We need 300 a year of a lever that turns freely on a robot's elbow shaft and passes a level position from one rod to another.

Datum: shaft axis; y runs along it.

- Rear rod: plane y = 58. Its 20 mm pin sits 24 deep in a face at y = 81.5, at 240 mm radius, 28° above horizontal.
- Front rod: plane y = 101.5. Same pin, face y = 125, at 204 mm, 42.5° above horizontal.
- Both pins are pulled in by M8 screws from behind.
- Stop peg, 24 mm: 87 mm forward, 95 mm up, 34 deep from y = 150, with an M8 screw.
- Two taper bearings 40 x 68 x 19 between y = 156 and 220; seal 45 x 62 x 8 before them; cap at y = 222, four M5 on 82.
- The arm's face is at y = 148, open to 120 mm diameter round the shaft.
- From y = 78 to 148 the arm swings beside the rear boss. When it meets its forward stop, its flank is 35.6 mm from the rear pin's axis. In a runaway a crush cup at that stop, 147 mm from the arm's own shaft, folds by 10 mm. The arm then turns 3.9° further, and its flank comes to 21 mm from the pin's axis; it must still clear the boss.

In a runaway the peg brings 9 kN and the rear rod 13 kN. Dusty hall.

The rods pull far to one side of the bearings, so bending of the bosses decides the material. The rear boss is about 46.6 mm thick where it leaves the lever, 96 mm from the rod's plane. There 13 kN x 96 mm over a section modulus of 9900 mm³ gives about 126 MPa. Ductile iron bears that in a compact boss.

As drawn, the rear boss does not clear the arm when the crush cup has folded. At y = 137, where the arm's edge begins to round, its draft leaves the flank 21.6 mm from the pin's axis. The boss, tapered by 3°, has a radius of 24 - 30 x tan 3° = 22.4 mm there, so the two foul by 0.8 mm. A level flat must be milled on the boss's underside, 18 mm below the pin's axis, from its face to y = 150, in the set-up that bores its seat. That leaves about 2 mm. At the flat's end 13 kN x 92 mm over 8270 mm³ gives about 145 MPa, which the iron bears too.

It is sand-cast without a core: the parting runs through the middle of the web at y = 167, and every boss drafts away from it. The web is 8 mm thick inside a rim 26 mm deep. Ribs 28 mm wide at their root run from the hub to the peg's socket and to the rear boss, the two places that a runaway loads.

The hub is 77 mm long and holds both bearings and the seal. It enters the arm's 120 mm opening, while the lever itself starts at y = 154, 6 mm clear of the arm. Two milling set-ups finish all seats.

The part in FreeCAD (millimetres):

```python
"""Bell crank."""

import math
import FreeCAD as App
import Part
from FreeCAD import Vector

PITCH = {3: 0.5, 4: 0.7, 5: 0.8, 6: 1, 8: 1.25, 10: 1.5, 12: 1.75}
CLEAR = {3: 3.4, 4: 4.5, 5: 5.5, 6: 6.6, 8: 9, 10: 11, 12: 13.5}
POINT = 140


def sin(angle):
    return math.sin(math.radians(angle))


def cos(angle):
    return math.cos(math.radians(angle))


def tan(angle):
    return math.tan(math.radians(angle))


def polar(r, angle, about=(0, 0)):
    return (about[0] + r * cos(angle), about[1] + r * sin(angle))


def ring(count, d, first=0, about=(0, 0)):
    return [polar(d / 2, first + 360 * k / count, about) for k in range(count)]


class Bolts:
    """A pattern of cap screws; grip is what they clamp."""

    def __init__(self, size, length, grip, spots):
        self.size = size
        self.length = length
        self.grip = grip
        self.spots = spots

    @property
    def thread(self):
        return self.length - self.grip + 2 * PITCH[self.size]


class Ring:
    def __init__(self, bore, d, w):
        self.bore = bore
        self.d = d
        self.w = w


FRONT_ANGLE = 137.5
FRONT_EYE = polar(204, FRONT_ANGLE)  # the short side of the upper parallelogram; each rod is as long as its arm, so that the flange stays level
REAR_EYE = polar(240, 28)  # that of the rear one: alike on turret and crank, and so long that the rod clears the J2 reducer at the stop
REAR_ROD_Y, UPPER_ROD_Y = 58, 101.5
ELBOW_RANGE = (31, 151)
RISE = 25
DRAFT, STOCK, LEAD = 1.5, 3, 0.8  # castings: draft and machining stock; lead-in of bores
GRIP = 0.04
FIXTURE_HOLE = 8
CRANK_BEARING = Ring(40, 68, 19)
CRANK_CUP = 14.5
CRANK_SEAL = Ring(45, 62, 8)
SEAL_LIP = 6
OVERRUN = 2  # the stops of J2 and J3 are met so many degrees past the ranges
LUG_FLANK = 19
J3_POST_ANGLE = 24
J3_BUFFERS_AT = (128, 97, 128)  # the levers of its buffers: for the upper lug, for the ear, and for the crank's peg
CLOSED = 180 + ELBOW_RANGE[0] - OVERRUN - LUG_FLANK  # where the face of the first lies
OPEN = CLOSED - J3_POST_ANGLE  # and those of the other two
EYE_BORE = 20
BALL_W = 25
SPACER_L = 11
PIN_SEAT = 24
PIN_TAP = 8
EYE_STAND = BALL_W / 2 + SPACER_L  # from a rod's axis to the boss that carries it
REAR_BOLT = Bolts(PIN_TAP, 100, 78, [REAR_EYE])
FRONT_BOLT = Bolts(PIN_TAP, 45, 22, [FRONT_EYE])
CRANK_RECESS = 15
CRANK_Y, CRANK_WEB, CRANK_HUB_R, CRANK_BOSS_R = (154, 180), 8, 50, 24
CRANK_MID, CRANK_HUB_Y = sum(CRANK_Y) / 2, (145, 222)
CRANK = [(0, 0, CRANK_HUB_R - 2), (*REAR_EYE, CRANK_BOSS_R - 3), (FRONT_EYE[0], FRONT_EYE[1] - 5, CRANK_BOSS_R - 7)]
CRANK_POCKET = [(-44, 50, 8), (52, 40, 8), (144, 94, 8), (-102, 122, 8)]
CRANK_HOLES = [(x, z) for x in (-28, 14, 56) for z in (62, 90)]
RISE_PEG_D, RISE_PEG_HEAD, RISE_PEG_Y, RISE_SEAT = 24, (30, 26), (46, 184), 34  # it stops the forearm's rise, and bends at 9 kN, before crank, pins or bearings give
RISE_ANGLE = OPEN - RISE - OVERRUN  # its head touches this spoke
RISE_BOLT = Bolts(8, 30, 12, [polar(RISE_PEG_HEAD[0] / 2, RISE_ANGLE - 90, polar(J3_BUFFERS_AT[2], RISE_ANGLE))])
REAR_BOSS_TAPER = 3  # toward clearing the upper arm while the crush cup folds; the last of the fold needs a flat too
CRANK_RIB_R, CRANK_RIB_Y = 14, 206  # from the hub to that peg and to the rear boss
STUB_BEARINGS = 156
CAGE_ROOM = 65
CAP_BOLTS = Bolts(5, 16, 6, ring(4, 82, 45))


def on_y(spots, y, out):
    return [App.Placement(Vector(a, y, b), App.Rotation(Vector(1, 0, 0), -90 * out)) for a, b in spots]


CENTRE = [(0, 0)]


def side(y):
    """The plane at y on which side views are drawn; it looks to -y."""
    return App.Placement(Vector(0, y, 0), App.Rotation(Vector(1, 0, 0), 90))


def turned(profile):
    """A solid of revolution about z, from (r, z) points."""
    points = [Vector(r, 0, z) for r, z in profile]
    face = Part.Face(Part.makePolygon(points + points[:1]))
    return face.revolve(Vector(0, 0, 0), Vector(0, 0, 1), 360)


def bore(d, depth, lead=0):
    """A flat-bottomed bore down from z = 0, with a lead-in."""
    r = d / 2
    mouth = [(r + lead, 0)] + [(r, -lead)] * bool(lead)
    return turned([(0, 0), *mouth, (r, -depth), (0, -depth)])


def tap_drill(size, pitch):
    return round(size - pitch + 0.01, 1)


def drill_depth(thread, pitch):
    return thread + 2 * pitch


def tapped(size, thread):
    """A blind tapped hole down from z = 0, with its drill's point; the pitch is coarse."""
    core, depth = tap_drill(size, PITCH[size]) / 2, drill_depth(thread, PITCH[size])
    return turned([(0, 0), (size / 2, 0), (size / 2, -thread), (core, -thread), (core, -depth), (0, -depth - core / tan(POINT / 2))])


def cut(body, tool, places):
    """Takes a tool's shape out of the body, at each place."""
    return body.cut([tool.transformed(place.toMatrix()) for place in places])


def put(body, shape, places):
    for place in places:
        body = body.fuse(shape.transformed(place.toMatrix())).removeSplitter()
    return body


def belt(wheels, grow=0, z=0):
    """The outline at z of a belt that runs anticlockwise round wheels (x, y, r)."""
    wheels = [(x, y, r + grow) for x, y, r in wheels]
    after = wheels[1:] + wheels[:1]
    ways = [math.degrees(math.atan2(b[1] - a[1], b[0] - a[0]) + math.asin((a[2] - b[2]) / math.dist(a[:2], b[:2]))) - 90 for a, b in zip(wheels, after)]
    edges = []
    for k, (a, b) in enumerate(zip(wheels, after)):
        start, end = ways[k - 1], ways[k]
        sweep = (end - start) % 360
        edges.append(Part.Arc(*(Vector(*polar(a[2], start + sweep * t, a), z) for t in (0, 0.5, 1))).toShape())
        edges.append(Part.LineSegment(Vector(*polar(a[2], end, a), z), Vector(*polar(b[2], end, b), z)).toShape())
    return Part.Wire(edges)


def slab(wheels, low, high, edge, draft=DRAFT):
    """A cast slab from low to high over the parting plane z = 0, drafted away from it, with its end faces' edges rounded."""
    levels = sorted({low, high, *[0] * (low < 0 < high)})
    body = Part.makeLoft([belt(wheels, -abs(h) * tan(draft), h) for h in levels], True, True)
    ends = [h for h in (low, high) if h]
    return body.makeFillet(edge, [e for e in body.Edges if any(all(abs(v.Z - h) < 1e-4 for v in e.Vertexes) for h in ends)])


def boss(d, high, edge=2, draft=DRAFT):
    """A round cast boss, d across at its foot on z = 0."""
    cone = Part.makeCone(d / 2, d / 2 - high * tan(draft), high)
    return cone.makeFillet(edge, [e for e in cone.Edges if e.CenterOfMass.z > high - 0.01])


def hollow(d, deep, edge=3):
    """A round cast recess, d across at its mouth on z = 0."""
    return boss(d, deep + 1, edge, 2).translated(Vector(0, 0, -1)).rotated(Vector(0, 0, 0), Vector(1, 0, 0), 180)


def cut_pin_seat(body, bolt, y, out, recess, d=EYE_BORE, depth=PIN_SEAT):
    """The seat of a pin in a boss whose face is at y, and the hole for its screw from behind."""
    body = cut(body, bore(d, depth, LEAD), on_y(bolt.spots, y, out))
    body = cut(body, bore(CLEAR[bolt.size], depth + bolt.grip), on_y(bolt.spots, y, out))
    return cut(body, bore(recess, 30), on_y(bolt.spots, y - out * (depth + bolt.grip), out))


CUP_SEAT = STUB_BEARINGS + CRANK_BEARING.w - CRANK_CUP
CRANK_BOSSES = ((REAR_BOLT, REAR_ROD_Y + EYE_STAND), (FRONT_BOLT, UPPER_ROD_Y + EYE_STAND))
RISE_FACE = RISE_PEG_Y[1] - RISE_SEAT
CRANK_BACKS = (CRANK_RIB_Y, CRANK_Y[1], CRANK_RIB_Y)  # the far ends of the rear boss, the front boss and the peg's socket


def crank_body():
    half = CRANK_Y[1] - CRANK_MID
    crank = slab(CRANK, -half, half, 3).transformed(side(CRANK_MID).toMatrix())
    for y, low, high in ((CRANK_Y[0] - 1, CRANK_WEB / 2 - half - 1, 0), (CRANK_Y[1] + 1, 0, half + 1 - CRANK_WEB / 2)):
        crank = cut(crank, slab(CRANK_POCKET, low, high, 3, 4), [side(y)])
    for y, out in zip(CRANK_HUB_Y, (-1, 1)):
        crank = put(crank, boss(2 * CRANK_HUB_R, abs(y - CRANK_MID) + STOCK * (out > 0), 3), on_y(CENTRE, CRANK_MID, out))
    crank = crank.makeFillet(2, [e for e in crank.Edges if isinstance(e.Curve, Part.Circle) and abs(e.Curve.Radius - CRANK_HUB_R) < 1 and abs(abs(e.CenterOfMass.y - CRANK_MID) - half) < 0.1])
    for (bolt, face), back in zip((*CRANK_BOSSES, (RISE_BOLT, RISE_FACE)), CRANK_BACKS):
        crank = put(crank, boss(2 * CRANK_BOSS_R, CRANK_MID - face + STOCK, draft=REAR_BOSS_TAPER if bolt is REAR_BOLT else DRAFT), on_y(bolt.spots, CRANK_MID, -1))
        crank = put(crank, boss(2 * CRANK_BOSS_R, back - CRANK_MID), on_y(bolt.spots, CRANK_MID, 1))
    for bolt in (REAR_BOLT, RISE_BOLT):
        crank = put(crank, slab([(0, 0, CRANK_RIB_R), (*bolt.spots[0], CRANK_RIB_R)], CRANK_MID - CRANK_RIB_Y, 0, 4), [side(CRANK_MID)])
    crank = cut(crank, hollow(CRANK_SEAL.bore + 2, CRANK_MID - CRANK_HUB_Y[0] - 3), on_y(CENTRE, CRANK_HUB_Y[0], -1))
    crank = cut(crank, hollow(CRANK_BEARING.d - 2 * STOCK, CRANK_HUB_Y[1] + STOCK - CRANK_MID - 3), on_y(CENTRE, CRANK_HUB_Y[1] + STOCK, 1))
    return crank


crank = crank_body()
crank = cut(crank, bore(FIXTURE_HOLE, CRANK_Y[1] - CRANK_Y[0]), on_y(CRANK_HOLES, CRANK_Y[1], 1))
crank = crank.cut(Part.makeBox(2 * CRANK_HUB_R, 2 * STOCK, 2 * CRANK_HUB_R, Vector(-CRANK_HUB_R, CRANK_HUB_Y[1], -CRANK_HUB_R)))
crank = cut(crank, bore(CRANK_BEARING.d - GRIP, CRANK_HUB_Y[1] - CUP_SEAT, LEAD), on_y(CENTRE, CRANK_HUB_Y[1], 1))
crank = cut(crank, bore(CAGE_ROOM, CUP_SEAT - STUB_BEARINGS), on_y(CENTRE, CUP_SEAT, 1))
crank = cut(crank, bore(CRANK_SEAL.d, CRANK_SEAL.w + 1, LEAD), on_y(CENTRE, STUB_BEARINGS, 1))
crank = cut(crank, bore(CRANK_SEAL.bore + SEAL_LIP, 20), on_y(CENTRE, STUB_BEARINGS, 1))
crank = cut(crank, tapped(CAP_BOLTS.size, CAP_BOLTS.thread), on_y(CAP_BOLTS.spots, CRANK_HUB_Y[1], 1))
for bolt, face in CRANK_BOSSES:
    crank = cut(crank, bore(2 * CRANK_BOSS_R, 2 * STOCK), on_y(bolt.spots, face, 1))
    crank = cut_pin_seat(crank, bolt, face, -1, CRANK_RECESS)
crank = cut(crank, bore(2 * CRANK_BOSS_R + 2, 2 * STOCK), on_y(RISE_BOLT.spots, RISE_FACE, 1))
crank = cut_pin_seat(crank, RISE_BOLT, RISE_FACE, -1, CRANK_RECESS, RISE_PEG_D, RISE_SEAT)

result = crank
Part.show(result)
```
